Three leads enter a mower's sealed electronics box through one round hole, and this part must keep a water jet out there for years outdoors. The hole is 13 mm across in a 3.5 mm plastic wall; the leads lie in a row, two of 2.2 mm at 3.5 and 0.3 mm to one side of the hole's middle and one of 3 mm at 3.3 mm to the other side. A connector on the leads goes through the hole first, and the part follows from outside, by hand.

The part has to seal on the wall and on each lead at once, so it is a single pressing in EPDM, which stands weather and stays elastic.

The neck is 13.8 mm across, squeezed by 0.8 mm in the hole. It is moulded 3.2 mm long for a 3.5 mm wall, but rubber keeps its volume: the hole and the leads squeeze its section from 138 to 118 mm², and it grows to about 3.7 mm. So the outer flange (17 mm) and the inner collar (16.2 mm) keep the plug in place but don't pull against the faces; the neck's squeeze alone seals on the wall. The nose tapers to 11.8 mm, which starts it in the hole before the collar has to fold through.

Each lead's hole is 0.3 mm smaller than its lead: 1.9, 1.9 and 2.7 mm. That leaves 1.3 mm of rubber between neighbours. The holes are closed all round, with no slit to leak, so the plug is threaded onto the leads before their ends are crimped.

CAD program (CadQuery, mm):

```python
"""Cable plug. It is squeezed in the wall's hole and round each lead, and is threaded onto the leads before their ends are crimped; the wall's outside is z = 0."""

import cadquery as cq

TUB_WALL = 3.5
GROMMET_HOLE = 13
CHARGE_WIRE = 2.2
SENSOR_LEAD = 3
GROMMET_WIRES = {"plus": (-3.5, CHARGE_WIRE), "minus": (-0.3, CHARGE_WIRE), "sensor": (3.3, SENSOR_LEAD)}  # across, lead

neck, top, under = GROMMET_HOLE / 2 + 0.4, -0.15, 0.15 - TUB_WALL
plug = (
    cq.Workplane("XZ")
    .polyline([(0, 2), (neck + 1.6, 2), (neck + 1.6, top), (neck, top), (neck, under), (neck + 1.2, under), (neck + 1.2, under - 0.6), (neck - 1, under - 2.6), (0, under - 2.6)])
    .close()
    .revolve(360, (0, 0), (0, 1))
    .faces(">Z")
    .edges("%CIRCLE")
    .fillet(0.8)
)
for across, d in GROMMET_WIRES.values():
    plug = plug.cut(cq.Workplane("XY", origin=(0, across, 2)).circle((d - 0.3) / 2).extrude(under - 2.6 - 2))

result = plug
```
